Background: a toy robot's closed left fist turns at the wrist by hand, ±90°, and stays where it is put. The fist is made in two halves that meet in a plane through the wrist's axis. This is the rear half. Datum: the forearm's end face, on that axis, positive into the forearm.

- Forearm: an end wall 1.7 mm thick with a 7.2 mm hole. Behind it is room 11.3 mm across, up to a rib at 4.65 mm with a 4.2 mm hole.
- A rubber ring, 4 mm inside and 1.5 mm thick, gives the friction. It needs to be squeezed by about a quarter against the rib.
- Front half: a 4.8 mm screw boss stands 0.8 mm past the joint, 11.5 mm below the datum and 5 mm outward of the axis. It takes a 2.3 × 8 mm tapping screw. This half also has the thumb and the turning stop.
- Torque test: 0.34 N·m at the fist.
- Silver, with fingers that read as a fist. 200,000 a year.

Splitting the fist through the wrist's axis settles the hard part: a flanged peg becomes two half-round pieces that leave the mould without slides. I mould the half in ABS and spray it silver.

The peg is 7 mm across in the forearm's 7.2 mm hole. Behind the wall it widens to a 10.5 mm flange, 1.8 mm thick, which the closed forearm traps. The flange is drawn from 1.9 to 3.7 mm, but the ring pushes it out against the end wall, at 1.7 mm. That leaves 1.15 mm to the rib and squeezes the 1.5 mm ring by 23 %. A 1.6 mm flange would leave 1.35 mm and squeeze it by only 10 %, so the fist might not stay where it is put. The front half carries the rest of the flange, and I ask its designer for the same 1.8 mm, from 1.9 to 3.7 mm. A 4 mm spigot carries the ring and runs on through the rib.

The hand is a hollow shell with 1.5 mm walls. Curled fingers with rounded backs stand on it, and round knuckles rise 8.6 mm from the joint. Solid, both would be up to 5.6 mm thick and would sink as they cool, and silver paint shows that. So they are cored from the joint face, to walls of about 1.5 mm, a little more where they join the hand. The narrowest core is a blade 1 mm wide and 6.1 mm deep, which the wider cores of the knuckles stiffen. I ask the front half's designer to core its fingers and knuckles in the same way.

The front half's boss enters a socket here. The screw goes in from the rear, its head sunk in a 5 mm well on a 1.4 mm seat, so the front shows no screw.

The part in CadQuery (millimetres):

```python
"""Left fist back."""

import math
import cadquery as cq


def tan(degrees):
    return math.tan(math.radians(degrees))


WALL = 1.7
HAND_RIM = [(-6.5, 0), (4, 0), (10.5, -1), (12.5, -8), (11.5, -16), (10, -23), (3, -22.5), (0, -17), (-2.5, -12), (-7, -8)]
HAND = [(depth, [(3.5 + (x - 3.5) * size, -10 + (y + 10) * size) for x, y in HAND_RIM]) for depth, size in ((0, 1), (6, 0.98), (9.3, 0.9), (9.5, 0.5))]
CLEAR_D = 2.5
BOSS_D = 4.8
TUBE_D = 7.6
WELL_D = 5
SOCKET, SEAT, LEAD_IN = 0.8, 1.4, 0.3
RUN = 0.2
FIST_SCREWS = [(5, -11.5)]
FLANGE_T = 1.8  # the ring pushes it out by RUN, against the forearm's end wall, and is still squeezed by 23 %
WRIST_D, WRIST_FLANGE_D, WRIST_SPIGOT_D = 7, 10.5, 4
KNUCKLES = [(-0.8, -18.6), (-10, -14.8)]
FINGER = [(6, -19.3), *KNUCKLES, (-8.3, -10.3)]


def closed_spline(poles):
    """A smooth closed line that is drawn toward its poles: a uniform cubic B-spline."""
    points = [(a + b * 4 + c) * (1 / 6) for a, b, c in zip(poles, poles[1:] + poles[:1], poles[2:] + poles[:2])]
    tangents = [(poles[2] - poles[0]) * 0.5] + [None] * (len(points) - 1)
    edge = cq.Edge.makeSpline(points, tangents=tangents, periodic=True,
                              parameters=[float(k) for k in range(len(points) + 1)], scale=False)
    return cq.Wire.assembleEdges([edge])


def pillow(contours, wall=0.0, count=9):
    """One half of a smooth body, lofted along the pull through outlines that shrink toward its crown. With a wall it is the room inside."""
    nets = []
    for k, (depth, points) in enumerate(contours):
        net = [cq.Vector(x, y, depth) for x, y in points]
        turn = math.copysign(1, sum(p.cross(q).z for p, q in zip(net, net[1:] + net[:1])))
        rise = 2 * k / (len(contours) - 1)
        sink = cq.Vector(0, 0, wall * min(rise, 1) if k else abs(wall) * 0.4)
        nets.append([p + cq.Vector(0, 0, turn).cross(after - before).normalized() * (wall * min(2 - rise, 1)) - sink
                     for before, p, after in zip(net[-1:] + net[:-1], net, net[1:] + net[:1])])

    def blend(nets, t):
        return nets[0] if len(nets) == 1 else blend([[p + (q - p) * t for p, q in zip(a, b)] for a, b in zip(nets, nets[1:])], t)

    outlines = [[cq.Vector(p.x, p.y, -p.z) for p in blend(nets, k / (count - 1))] for k in range(count)]
    return cq.Solid.makeLoft([closed_spline(poles) for poles in outlines])


def post(at, d, height, draft=0.6):
    """A round post or hole down from the parting, `d` across at its top; the draft narrows it toward its end."""
    return cq.Solid.makeCone(d / 2, d / 2 - height * tan(draft), height, cq.Vector(*at, 0), cq.Vector(0, 0, -1))


def stripe(points, width, z=0.0, inset=0.0):
    """The outline of a narrow band along a line of points, moved inward by `inset`."""
    line = [cq.Vector(x, y, z) for x, y in points]
    ways = [(b - a).normalized() for a, b in zip(line, line[1:])]
    line[0] = line[0] + ways[0] * inset
    line[-1] = line[-1] - ways[-1] * inset
    offsets = [cq.Vector(0, 0, 1).cross(a + b) * ((width / 2 - inset) / (1 + a.dot(b))) for a, b in zip(ways[:1] + ways, ways + ways[-1:])]
    sides = list(zip(line, offsets))
    return cq.Wire.makePolygon([p + o for p, o in sides] + [p - o for p, o in sides[::-1]], close=True)


def finger_core(points, width, height, draft=0.6):
    """A room along a line of joints, open at the parting; the draft narrows it toward its end."""
    return cq.Solid.makeLoft([stripe(points, width), stripe(points, width, -height, height * tan(draft))], True)


def finger(points, width, height):
    """A bar along a line of joints, with a rounded back."""
    return (
        cq.Workplane("XY")
        .polyline(points)
        .offset2D(width / 2)
        .extrude(-height, taper=1)
        .faces("<Z").edges().fillet(width / 3)
    )


def knob(at, d, height):
    cone = cq.Solid.makeCone(d / 2, d / 2 - 0.15, height, cq.Vector(*at, 0), cq.Vector(0, 0, -1))
    return cq.Workplane(obj=cone).faces("<Z").edges().fillet(d / 4)


WRIST_RING_Y = WALL + RUN + FLANGE_T  # from the forearm's end to the friction ring
HAND_WALL = 1.5

# A relief panel: what lies inside both an outline and a skin that is a little larger than the shell.
plate_outline = (
    cq.Sketch()
    .polygon([(6.5, 3), (7.5, -7), (5, -12.5), (18, -12.5), (18, 3), (6.5, 3)])
    .vertices(cq.selectors.NearestToPointSelector((7.5, -7, 0))).fillet(4)
    .reset()
    .vertices(cq.selectors.NearestToPointSelector((5, -12.5, 0))).fillet(1)
    .reset()
)
plate = cq.Workplane("XY").placeSketch(plate_outline).extrude(-35, taper=1).intersect(cq.Workplane(obj=pillow(HAND, -0.6)))

# Half of the wrist's flanged peg
flange, peg = WRIST_FLANGE_D / 2, WRIST_D / 2
wrist = (
    cq.Workplane("XY")
    .polyline([(0, -3), (peg, -3), (peg, WALL + RUN), (flange, WALL + RUN + 0.03), (flange, WRIST_RING_Y - 0.03), (WRIST_SPIGOT_D / 2, WRIST_RING_Y),
               (WRIST_SPIGOT_D / 2, WRIST_RING_Y + 3), (0, WRIST_RING_Y + 3.1)])
    .close()
    .revolve(180, (0, 0, 0), (0, 1, 0))
)

# Two curled fingers and half of the hand with its plate
half = (
    cq.Workplane(obj=pillow(HAND))
    .union(plate)
    .union(finger(FINGER, 4, 7.6))
    .union(finger([(x - 0.4, y - 1.5) for x, y in FINGER[:3]], 4.2, 4.2))
)
for at in KNUCKLES:
    half = half.union(knob(at, 5.6, 8.6))
half = half.union(wrist)

# Rooms in the fingers and knuckles, open at the parting, that leave them walls like the hand's. The second one joins the two fingers' rooms.
half = (
    half.cut(cq.Workplane(obj=pillow(HAND, HAND_WALL)))
    .cut(cq.Workplane(obj=finger_core(FINGER, 4 - 2 * HAND_WALL, 7.6 - HAND_WALL)))
    .cut(cq.Workplane(obj=finger_core([(x - 0.3, y - 1.1) for x, y in FINGER[:3]], 2, 4.2 - HAND_WALL)))
)
for at in KNUCKLES:
    half = half.cut(cq.Workplane(obj=post(at, 5.6 - 2 * HAND_WALL, 8.6 - HAND_WALL)))

# Screw tubes, cut off where they reach the middle of their shell's wall, each with a socket for the boss and a well for the screw's head
socket, seat = (BOSS_D + 0.15) / 2, SOCKET + SEAT
for at in FIST_SCREWS:
    tube = cq.Workplane(obj=post(at, TUBE_D, 35, -0.6)).intersect(cq.Workplane(obj=pillow(HAND, HAND_WALL / 2)))
    well = (
        cq.Workplane("XZ", origin=(*at, 0))
        .polyline([(0, 0), (socket + LEAD_IN, 0), (socket, -LEAD_IN), (socket, -SOCKET), (CLEAR_D / 2, -SOCKET),
                   (CLEAR_D / 2, -seat), (WELL_D / 2, -seat), (WELL_D / 2 + 0.45, -40), (0, -40)])
        .close()
        .revolve(360, (0, 0, 0), (0, 1, 0))
    )
    half = half.union(tube).cut(well)

result = half
```
